Between a motor hub and a cam that runs slightly off its centre, one loose piece must pass 0.95 Nm either way. Zero is the cam's top face. The cam has a slot along x, 5 mm wide and 1.7 mm deep. The hub's flange starts at 1.7 mm and is 1.8 mm thick and Ø23, with two slots along y, 5 mm wide, whose straight sides begin 8.8 mm from the axis. The hub's shank is Ø14, and the piece must shift 0.3 mm on it each way.

A ball bearing surrounds the cam. The back of its plastic separator, Ø28.4 to Ø30.6, stands at 0.3 mm and must not climb out by more than 0.8 mm; the bearing's outer ring leaves Ø31.3 free. Play here reaches the gear's output divided by 30 and may cost 15 arcseconds there. 3,000 a year, running in grease.

Backlash decides the fit. The lugs are ground to 4.99 mm, 0.01 mm under their slots. Both pairs together give 2 × 0.01/11.2/30 rad = 12 arcseconds at the output. To keep that fit as they slide, the piece is 42CrMo4, hardened before grinding.

It is a disc of Ø23, 1.5 mm thick, milled from a turned blank so that two lugs remain on each side, square to each other. The lugs start 9.2 mm from the axis, clear of the hub slots' rounded corners even when shifted 0.3 mm. They are 1.5 mm high. In the hub about 2 mm² of each flank bears 0.95/0.0204 = 47 N, which is 23 MPa.

The 14.6 mm bore gives the float on the shank. A thin rim of Ø30, 0.8 mm thick, reaches over the separator with its underside at 0.7 mm, so the separator can rise 0.4 mm, or 0.6 mm if it lifts the insert against the hub's flange.

The part in OpenSCAD (millimetres):

```openscad
// Oldham insert.

$fn = 96;

EDGE = 0.3;
FLOAT_BORE = 14.6;  // cam and insert float on the hub
SLOT_W = 5;
// ground to suit the slots: 12 arcseconds of backlash at the output
LUG_R = 9.2;
LUG_H = 1.5;
LUG_PLAY = 0.01;
INSERT_D = 23;
INSERT_T = 1.5;
// the insert's rim keeps the separator in
FIN_D = 30;
FIN_T = 0.8;
eps = 0.01;

module ring() {
    difference() {
        union() {
            cylinder(d = INSERT_D, h = INSERT_T);
            translate([0, 0, INSERT_T - FIN_T])
                cylinder(d = FIN_D, h = FIN_T);
        }
        translate([0, 0, -eps])
            cylinder(d = FLOAT_BORE, h = INSERT_T + 2 * eps);
    }
}

// Across the lug, standing on z = 0 and sunk eps into the ring
module lug_profile() {
    w = (SLOT_W - LUG_PLAY) / 2;
    polygon([
        [-w, -eps], [w, -eps],
        [w, LUG_H - EDGE], [w - EDGE, LUG_H],
        [-w + EDGE, LUG_H], [-w, LUG_H - EDGE]
    ]);
}

// A pair of lugs along x
module lugs() {
    intersection() {
        cylinder(d = INSERT_D, h = 3 * LUG_H, center = true);
        for (turn = [0, 180])
            rotate([0, 0, turn])
                translate([LUG_R, 0, 0])
                    rotate([90, 0, 90])
                        linear_extrude(height = INSERT_D)
                            lug_profile();
    }
}

union() {
    ring();
    mirror([0, 0, 1]) lugs();
    translate([0, 0, INSERT_T]) rotate([0, 0, 90]) lugs();
}
```
